- Keeps dust and splashes out of a robot joint, between its metal housing and a plastic cap.
- The housing is a tube, 120 mm outside and 112 inside, cut off by a plane that leans 14° from square. Datum: where the tube's axis meets that plane.
- The cap's rim is parallel to it and 2.5 mm thick, flush with the tube's outside. Feet on the cap fix the gap at 2.05 mm.
- The cap's three screws and feet stay inside the 112 bore.
- The cap comes off for service and goes back on; the seal should stay on the housing.
- 5 to 40 °C, oil mist.
- 60 a year.

The feet set the gap, so the seal needs a soft material that fills it without bending a thin plastic rim. Closed-cell foam of nitrile rubber and PVC, 3 mm thick, is squeezed by (3 - 2.05) / 3 = 32 %: enough to close on a printed surface, and little enough to recover. It withstands mineral oil, in which EPDM would swell; its life in oil mist is still to be tested.

A tube cut at a slant has an oval rim. The ring is therefore an ellipse, longer by 1 / cos 14° in one direction: 123.3 x 119.6 outside and 115.4 x 112 inside. It ends 0.2 mm inside the housing's edge, so that it does not show, and flush with the bore, clear of the feet. The cap's rim covers about 2.3 mm of its width.

A self-adhesive back keeps it on the housing when the cap comes off. It is cut flat from sheet by a plotter's knife, as PVC gives off hydrogen chloride under a laser; 60 pieces don't need a die.

CAD program (build123d, mm):

```python
"""Large cap gasket."""

import math
from types import SimpleNamespace
from build123d import *

SHOULDER_OFFSET = 137.8
CAP_SCREW_ANGLES = (50, 180, 310)
BOARD_T = 1.6
TALL_STANDOFF = 10
GASKET_T = 3
ROTOR_BEARING_W = 7
ENCODER_H = 9.2
XT30 = (13, 5, 2.6)
MEGA_FIT = (18.5, 2.85, 7)
PICO_LOCK = (3, 1.5, 1)
JST_SH = (0, 1, 5)


def joint_sizes(**given):
    """A joint's sizes and the levels that follow from them: z along its axis toward the cap, from the axis of its side branch."""
    j = SimpleNamespace(**given)
    j.inner = j.r - j.wall
    j.skirt = j.gear_d / 2 + 0.25
    j.seat = j.gear_out - j.out
    j.ledge = j.seat + 3
    j.can = j.gear_body / 2 + 2
    j.input = j.gear_l - 1 - j.out
    j.gear_in = j.seat - j.input
    j.stack_z = j.input + 3
    j.bearing_z = j.stack_z + j.stack + j.winding + j.air
    j.can_top = j.bearing_z + ROTOR_BEARING_W + 1
    j.disc_z, j.star_z = j.can_top - 0.5, j.can_top + 0.5
    j.hub = j.wave[1] / 2 - 0.15
    j.stroke = j.star_t + 0.5
    j.groove_z = j.bearing_z + ROTOR_BEARING_W / 2
    j.reader_z = j.can_top + j.standoff
    j.board_z = j.reader_z + BOARD_T + TALL_STANDOFF
    j.funnel = 1.8 * j.strand
    j.tube_l = j.reader_z + ENCODER_H + j.out + j.neck
    j.dowel_angle = 180 / j.gear_n
    j.rim = Plane((0, 0, j.rim_z)).rotated((0, -j.rim_slant, 0))
    j.bosses = [(x := j.boss_at * math.cos(math.radians(a)), j.boss_at * math.sin(math.radians(a)), j.rim_z + x * math.tan(math.radians(j.rim_slant)) - 2) for a in CAP_SCREW_ANGLES]
    return j


LARGE = joint_sizes(
    name="Large", r=60, wall=4, out=63, branch=SHOULDER_OFFSET - 63, branch_r=58, blend=4, top=68, crown=6, rim_z=45.5, rim_slant=14,
    neck=12, neck_r=56.5, band=111.4, spigot=50, radial=12, radial_m=4, radial_l=12, boss_at=51.5, boss_r=4.2, cap_m=3,
    gear_d=115, gear_t=9, gear_pcd=102, gear_n=12, gear_m=4, gear_screw=20, gear_body=90, gear_depth=27.5, gear_out=21, gear_l=55.5,
    gear_bore=29, gear_shaft=35, out_d=76, out_pcd=57, out_screw=12, in_d=42, in_pcd=35.5, rated=67, peak=150,
    motor_d=85, stack=13, winding=5.5, gap_d=63, rotor_bore=51, motor_rim=2.2, poles=16, air=4, bearing=(50, 65), rotor_screw=40,
    star=(32, 38.5), star_t=2, pin_at=35.5, pin_d=4, armature_d=6, solenoid_d=16, pull=2.4, pin_spring=0.6, foot_angle=15,
    post_at=42, standoff=8, ring=(21, 27), wave=(51.6, 43.5, 0.8), wave_free=2.7, wave_force=380,
    tube=(25, 22), tube_bearing=32, board_hole=14, strand=2, lead=2, sleeve=8,
    plugs={"tube": (-30, 0, 0, XT30), "branch": (20, 18, 0, XT30), "motor": (16, -13, 270, MEGA_FIT), "tube bus": (26, 3, 0, JST_SH), "branch bus": (38, 3, 0, JST_SH),
           "brake": (-32, 23, 180, PICO_LOCK), "encoder": (-2, -38, 270, JST_SH)})
CUT = Mode.SUBTRACT
j = LARGE

stretch = 1 / math.cos(math.radians(j.rim_slant))
with BuildPart() as gasket:
    with BuildSketch():
        Ellipse((j.r - 0.2) * stretch, j.r - 0.2)
        Ellipse(j.inner * stretch, j.inner, mode=CUT)
    extrude(amount=GASKET_T)

result = gasket.part
```
